- Strips the used tip off a robot's pipette.
- Datum: pipette axis; z 0 at the underside of the block above, where the part rests between uses.
- It slides on a steel nose, 5.45 mm in diameter down to z -16, then tapering to 4.75 mm at z -26.
- The seated tip's collar has its top face at z -19.2. It is 7.2 mm across outside and 5.2 mm at the mouth.
- A steel rod, 13.3 mm from the axis, drives the part down 5 mm, and a spring returns it. The rod's M3 thread reaches z -9 and also takes a 2.4 mm locknut.
- Stripping takes up to 25 N. A stalled drive could push with 94 N.
- The nose is a liquid sensor's electrode, so the rod must stay insulated from it.
- In the rack, neighbouring tips stand at 9 mm pitch.
- Wiped with 70% ethanol. Annual quantity 300.

The push comes from one side, so the danger is jamming. At the end of the stroke 11 mm of the sleeve still surrounds the full diameter of the nose. With the rod 13.3 mm off axis, it would jam at a friction coefficient above 11 / (2 x 13.3) = 0.41. Acetal on smooth steel has about 0.2. Acetal also insulates the rod from the electrode. The part is milled in one piece.

The sleeve is 18.2 mm long, so it rests 1 mm above the tip's collar and never disturbs its seating. The 5 mm stroke then moves the tip 4 mm, which breaks its grip on the taper.

The bore is 5.6 mm, a sliding fit on the nose that still bears on the collar's rim. The outside is 8.6 mm, within the rack's pitch.

A tab 9 mm wide and 6 mm thick reaches out to the rod and is tapped M3. If the drive stalls, the stress where it meets the sleeve is 94 x 9 / (9 x 6² / 6) = 16 MPa, about a quarter of acetal's strength.

The part in FreeCAD (millimetres):

```python
"""Ejector sleeve. The origin lies in the face that stops against the insulator block."""

import math
import FreeCAD as App
import Part
from FreeCAD import Vector

TIP_SEAT = 6.8
INSULATOR_Z = (244, 266)
PUMP_X = -11
PUSH_ROD_AT = PUMP_X, 7.5  # the rod, from the pipette's axis; the tab is drawn along x
CONE_Z = 218
TAB_L = math.hypot(*PUSH_ROD_AT)
TAB_T = 6


def rod(d, z0, z1, x=0):
    return Part.makeCylinder(d / 2, z1 - z0, Vector(x, 0, z0))


r = 9 / 2
slot = Part.Wire([
    Part.LineSegment(Vector(0, -r, 0), Vector(TAB_L, -r, 0)).toShape(),
    Part.Arc(Vector(TAB_L, -r, 0), Vector(TAB_L + r, 0, 0), Vector(TAB_L, r, 0)).toShape(),
    Part.LineSegment(Vector(TAB_L, r, 0), Vector(0, r, 0)).toShape(),
    Part.Arc(Vector(0, r, 0), Vector(-r, 0, 0), Vector(0, -r, 0)).toShape(),
])
sleeve_z = CONE_Z + TIP_SEAT + 1 - INSULATOR_Z[0]

sleeve = Part.Face(slot).extrude(Vector(0, 0, -TAB_T))
sleeve = sleeve.fuse(rod(8.6, sleeve_z, 0)).removeSplitter()
sleeve = sleeve.cut(rod(2 * 2.8, sleeve_z - 1, 1))
sleeve = sleeve.cut(rod(2 * 1.5, -TAB_T - 1, 1, x=TAB_L))

result = sleeve
Part.show(result)
```
